Two arms of a quadcopter lie side by side on its bottom plate, and this part holds their roots down from above. One is needed at each end of the body, 6,000 a year.

Positions are from the aircraft's centre, x to the side and y toward the near end:
- M3 arm screws rise from below at (±19.5, 27.5). A pilot must be able to undo them from below with one hex key.
- M3 screws at (±10.2, 35.5) pass through into standoffs 5.5 mm across, which stand on this part.
- A circuit board lies at the same height. It reaches 21.2 mm to each side and y = 20.2, with a tongue up to 9.5 mm to each side that ends at y = 27.
- At full thrust each arm levers upward against the part's outer edge with about 70 N, some 5 mm beyond the arm screw. A landing that just breaks an arm gives six times as much.

One hex key from below means that the nuts must be captive. The plate has two 4.2 mm holes for M3 press nuts, and two 3.2 mm holes where the standoffs clamp it.

It is routed from 2 mm phenolic laminate, thick enough for the press nut's 0.9 mm shank. The arm's 70 N acts about 5 mm beyond the nut: 350 N mm on a strip 10 mm wide, or 350 / 6.7 = 52 MPa, against a strength of about 135 MPa. In a landing that breaks the arm the same sum gives about 310 MPa, so this edge would crack first unless it bends enough to shift the load toward the nut; that is to be tested.

The inner edge steps round the circuit board and passes its tongue at y = 29.2, a gap of 2.2 mm. The outer edge slopes across the arms where they leave the body. The outline is symmetrical, so the same plate, turned half round, serves the other end. Its edges have a 0.4 mm chamfer on both faces.

The part in build123d (millimetres):

```python
"""Reinforcing plate."""

from math import radians, sin, tan
from build123d import *

CLAMP_T = 2
MID_POST = (10.2, 35.5)
ARM_SCREW = (19.5, 27.5)
M3_CLEAR = 3.2
PRESS_NUT_HOLE = 4.2
PLATE_CHAMFER = 0.4  # round the outline, on both faces
ROOT_EDGE = [(25.4, 24.4, 4), (18, 21.8, 4), (12.6, 24, 3), (9.2, 29.2, 2)]  # clears the circuit board
CLAMP_EDGE = [(0, 29.2, 0), *ROOT_EDGE[::-1], (25.4, 32, 4), (17, 37.5, 4), (14, 41, 3), (6, 41, 3), (3.5, 38.5, 2), (0, 38.5, 0)]


def both(half):
    """A whole outline from its half at x >= 0."""
    whole = half + [(-x, y, r) for x, y, r in reversed(half) if x]
    return [(x, y, r) for x, y, r in whole if x or r]


def pair(x, y):
    return [(-x, y), (x, y)]


def rounded(corners):
    """Edges round a polygon whose corners (x, y, radius) are rounded."""
    turns = []
    for before, (x, y, r), after in zip(corners[-1:] + corners[:-1], corners, corners[1:] + corners[:1]):
        at = Vector(x, y)
        a, b = (Vector(*before[:2]) - at).normalized(), (Vector(*after[:2]) - at).normalized()
        half = radians(a.get_angle(b)) / 2
        turns.append((at + a * r / tan(half), at + (a + b).normalized() * r * (1 / sin(half) - 1), at + b * r / tan(half)) if r else (at, None, at))
    edges = []
    for (start, middle, end), following in zip(turns, turns[1:] + turns[:1]):
        if middle is not None:
            edges.append(Edge.make_three_point_arc(start, middle, end))
        edges.append(Edge.make_line(end, following[0]))
    return edges


def outline(corners):
    """The face inside a rounded polygon, looking up."""
    area = sum(a[0] * b[1] - a[1] * b[0] for a, b in zip(corners, corners[1:] + corners[:1]))
    return Face(Wire(rounded(corners if area > 0 else corners[::-1])))


def rims(plate):
    """The outline of a plate, on its lower and its upper face."""
    faces = plate.faces().sort_by(Axis.Z)
    return faces[0].outer_wire().edges() + faces[-1].outer_wire().edges()


with BuildPart() as plate:
    extrude(outline(both(CLAMP_EDGE)), CLAMP_T)
    chamfer(rims(plate), PLATE_CHAMFER)
    with Locations(*pair(*MID_POST)):
        Hole(M3_CLEAR / 2)
    with Locations(*pair(*ARM_SCREW)):
        Hole(PRESS_NUT_HOLE / 2)

result = plate.part
```
